This link pushes a robot thumb round with 140 N while it grips, and pulls it back to open. Take the thumb's upright axis as origin. At one end a 2 mm pin circles it at 8.8 mm radius, from 51° to 136°. At the other end a 2 mm pin slides along Y 8, parallel to X, and the pins stay 36 mm apart. Both sit in forks with 1.7 mm gaps. A fixed ear stands beside the link's path: its face is at Y 10, from X 11 to X 13.5. The hand works in dry rooms and needs 200 links a year.

With the crank pin at the top of its circle, the link's centre line passes 1.43 mm from the ear. A bar as wide as the 3.4 mm eyes would strike it by 0.27 mm. So the shank is 2.6 mm wide, which leaves 0.13 mm, and only the ends are round eyes.

The thickness is 1.5 mm, 0.1 mm less than the fork on each side. Since gripping pushes the link, buckling matters: π² × 190,000 × 0.73 / 36² is about 1,050 N, more than seven times the load. The pins press on the eyes with 140 N on 2 × 1.5 mm, or 47 MPa.

Spring steel 301 comes as hard flat sheet of this thickness. The outline is cut by laser and the holes are reamed to 2.03 mm, so that both pins turn freely.

CAD program (build123d, mm):

```python
"""Swing link. The origin is the centre of one eye, halfway through the thickness, and not the thumb's axis; x runs to the other eye."""

from build123d import *

PIN_D = 2
LINK_T = 1.5
LINK_EYE_R = 1.7
RUN = 0.03
SWING_LINK = 36
length = SWING_LINK
bow = 0

with BuildPart() as bar:
    with BuildSketch():
        if bow:
            SlotArc(Edge.make_three_point_arc((0, 0), (length / 2, bow), (length, 0)), 2.3)
        else:
            SlotCenterPoint((length / 2, 0), (length, 0), 2.6)
        with Locations((0, 0), (length, 0)):
            Circle(LINK_EYE_R)
            Circle((PIN_D + RUN) / 2, mode=Mode.SUBTRACT)
    extrude(amount=LINK_T / 2, both=True)

result = bar.part
```
